The solenoid of a foil cutter stands in a 40 mm wide notch in an upright plate, its back flush with the plate's rear face, and this part holds it there from behind. Taking the middle of the solenoid's back as datum, the plate has M4 threads 26 mm to the left and right, and the solenoid has two M4 threads 14 mm above and below, 2.5 mm deep in holes of 3 mm, for screws 6 mm long on 0.5 mm lock washers. The solenoid weighs 0.26 kg and kicks with about 8 N, its place must be adjustable by a few tenths to suit the blade, and a roller that can be pushed against the plate comes up to 23 mm below the datum; 300 a year are wanted.

With the solenoid's back and the plate in one plane, a flat piece of sheet can bridge the notch, and no bend is needed.

The solenoid's shallow threads set the thickness. A 6 mm screw, less the 0.5 mm washer and 3 mm of sheet, goes 2.5 mm in, the thread's whole depth. Sheet of 2 mm would let the screw touch bottom before it clamps. Steel at 3 mm is ample for the small weight and kick.

The strap measures 66 × 42 mm, which leaves 7 mm from each hole's centre to the nearest edge and 13 mm of overlap on each side of the notch. Its lower edge is 21 mm below the middle, 2 mm clear of the roller.

All four holes are 4.5 mm for M4 screws, so the fitter can shift the solenoid until the blade runs freely and then tighten up. The piece is laser-cut from mild steel, deburred and zinc plated against rust.

The model, in CadQuery:

```python
"""Solenoid strap."""

import cadquery as cq

CLEAR = {3: 3.4, 4: 4.5, 5: 5.5}
SOLENOID_HOLES = (-14, 14)
STRAP_T = 3
STRAP_SCREW_X = (-26, 26)

result = (
    cq.Workplane("XY")
    .box(66, 42, STRAP_T, centered=(True, True, False))
    .edges("|Z")
    .fillet(3)
    .faces(">Z")
    .workplane(origin=(0, 0, STRAP_T))
    .pushPoints([(x, 0) for x in STRAP_SCREW_X] + [(0, z) for z in SOLENOID_HOLES])
    .hole(CLEAR[4])
)
```
